We need 480 road wheels a year for the rubber tracks of a snow-sweeping robot. Each presses the belt to the ground and keeps it from walking sideways.

Measure from the track plate's outer face. The fixed 15 mm axle has its shoulder at 8 mm and its end at 86.3 mm. A 28 mm washer and a screw head stand 7.8 mm beyond that end. A flat cover follows at 100 mm. Use two sealed bearings, 15 × 32 × 9 mm.

The axle lies 41 mm above the belt's inner face. The belt has one row of lugs, 28 mm wide and 16 mm high, centred 48 mm from the plate.

A kerb edge can put the whole robot on two wheels, 360 N each. Speed is about 240 rpm. Expect wet snow, grit and salt down to -20 °C.

Salt water and grit rule out a painted metal tread, and 480 a year does not pay for a mould here. I turn the wheel from acetal rod, which does not corrode and takes up little water.

The diameter is 82 mm, as the axle height demands. A 34 mm groove with a 44 mm root gives the lugs 3 mm at each side and 3 mm below, so the belt is guided without riding on its lugs.

The bearings sit at the two ends, 69 mm apart, with the belt's load almost midway between them. Their seats are 31.9 mm for a light press. The bore between is 28 mm, which leaves a shoulder behind each bearing and 8 mm of wall under the groove.

The outer face is dished 8 mm, so the washer and screw stay level with the rim and clear the cover. Eight 14 mm holes lighten the inner flange; the outer face has six blind 8 mm holes.

The part in CadQuery (millimetres):

```python
"""Road wheel. z = 0 is its inner face, 8 mm out from the track plate's outer face; z points away from the plate."""

import cadquery as cq

PLATE = 7.94
SEAT_32 = 31.9
TRACK_X = 284
LUG_H = 16
ROAD_R = 41
PLATE_X = 228  # inner face of the track plate
PLATE_OUT = PLATE_X + PLATE
COLLAR, WHEEL_W, DISH, GROOVE = 8, 86, 8, 34
WHEEL_SEAT = 9

radius = ROAD_R
seat = SEAT_32 / 2
deep = WHEEL_SEAT

root, face, bore = radius - LUG_H - 3, WHEEL_W - DISH, (round(SEAT_32) - 4) / 2
a = TRACK_X - PLATE_OUT - COLLAR - GROOVE / 2

profile = [
    (seat, 0.5), (seat + 0.5, 0),
    (radius - 1.5, 0), (radius, 1.5),
    (radius, a), (root, a), (root, a + GROOVE), (radius, a + GROOVE),
    (radius, WHEEL_W - 1.5), (radius - 1.5, WHEEL_W),
    (radius - 6, WHEEL_W), (radius - 6 - DISH / 2, face),
    (seat + 0.5, face), (seat, face - 0.5),
    (seat, face - deep), (bore, face - deep), (bore, deep), (seat, deep),
]
part = cq.Workplane("XZ").polyline(profile).close().revolve(360, (0, 0), (0, 1))

size, count, ring, depth = 8, 6, 24.5, 16
part = (
    part.copyWorkplane(cq.Workplane("XY", origin=(0, 0, face)))
    .polarArray(ring, 0, 360, count)
    .circle(size / 2)
    .cutBlind(-depth)
)

# they lighten the inner flange
part = (
    part.copyWorkplane(cq.Workplane("XY"))
    .polarArray(29.5, 0, 360, 8)
    .circle(14 / 2)
    .cutBlind(a)
)

result = part
```
